Inside a robot's elbow a small motor hangs below the joint it drives by belt. It needs a carrier that can slide to tension the belt.

Datum: the motor's axis at mid-travel, seen from the shaft side; u toward the driven axis.
- Motor: 40 mm square, 0.5 kg, pilot 30 x 2.5, two M3 screws from behind at 45° and 225° on a 46 circle.
- Four spacers, 5.5 across flats with M3 threads, at (24, ±23.5) and (65, ±23.5), on the shaft side.
- Slide: 2 mm each way along u.
- At (44.6, 0) a fixed-position cable tube, 13 across, crosses the carrier's plane.
- Two M4 jack screws at v = ±23.5 push toward -u; their tips are at u = 72.
- Casting walls at v = ±36, drawing in to ±30 at u = 74; floor at u = -25. Between u = -5 and 50 bosses stand in from the walls to v = -30 and v = 31, and two screw heads, at u = 13 and 32, reach v = -29.
- Belt pull 28 N under braking, plus pretension. 300 a year.

The cable tube stands in the middle of the plate's path, so the plate is a fork. Its opening starts at u = 30 and is about 36 mm wide where the tube passes. The 13 mm tube stays well clear over the full slide.

It is a flat piece of 4 mm S235, laser-cut, with the two M3 motor holes drilled and tapped in a jig. The motor's pilot sits in a 30.2 mm hole, with 15 mm of metal between it and the fork's root.

Four slots, 3.4 mm wide, fit the spacers' screws and give 2 mm each way. Two lie beside the motor and two in the legs, so the pull of the belt does not tip the plate. The legs end in flats at u = 72, where the jack screws push. Using both keeps the plate square as the belt is tightened. At 56 mm across, the plate clears the casting walls and their bosses, most closely along its edge at v = -28: the boss there is 2 mm away, and the two screw heads 1 mm.

The part in CadQuery (millimetres):

```python
"""J4 motor plate."""

import math
import cadquery as cq

MOTOR_PLATE = 4
CLEARANCE = 3.4
PILOT_D = 30
PCD = 46
SCREW = 3
SCREWS = 2
SLIDE = 2  # each motor plate, each way
PLATE_OUTLINE = [(70, -26, 2), (70, -21, 2), (40, -8, -10), (40, 8, -10), (70, 21, 2), (70, 26, 2), (-8, 24, 4), (-17, 17, 4), (-17, -17, 4), (-8, -24, 4)]
PLATE_SLOTS = [(24, -23.5), (24, 23.5), (65, 23.5), (65, -23.5)]
MOTOR_TURN = 0  # of the motor on its plate


def arcs(chain):
    """Start, middle and end of each arc of an outline."""
    normals = []
    for (u0, v0, r0), (u1, v1, r1) in zip(chain, chain[1:] + chain[:1]):
        normals.append(math.atan2(v1 - v0, u1 - u0) - math.acos((r0 - r1) / math.hypot(u1 - u0, v1 - v0)))
    found = []
    for k, (u, v, r) in enumerate(chain):
        start, end = normals[k - 1], normals[k]
        sweep = (end - start) % math.tau if r > 0 else -((start - end) % math.tau)
        found.append([(u + r * math.cos(start + sweep * t), v + r * math.sin(start + sweep * t)) for t in (0, 0.5, 1)])
    return found


def outline(chain):
    corners = arcs(chain)
    start, middle, end = corners[0]
    wire = cq.Workplane("XY").moveTo(*start).threePointArc(middle, end)
    for start, middle, end in corners[1:]:
        wire = wire.lineTo(*start).threePointArc(middle, end)
    return wire.close()


plate = (
    outline(PLATE_OUTLINE)
    .moveTo(0, 0)
    .circle(PILOT_D / 2 + 0.1)
    .pushPoints(PLATE_SLOTS)
    .slot2D(2 * SLIDE + CLEARANCE, CLEARANCE)
    # motor screws
    .polarArray(PCD / 2, 45 + MOTOR_TURN, 360, SCREWS)
    .circle(SCREW / 2)
    .extrude(MOTOR_PLATE)
)

result = plate
```
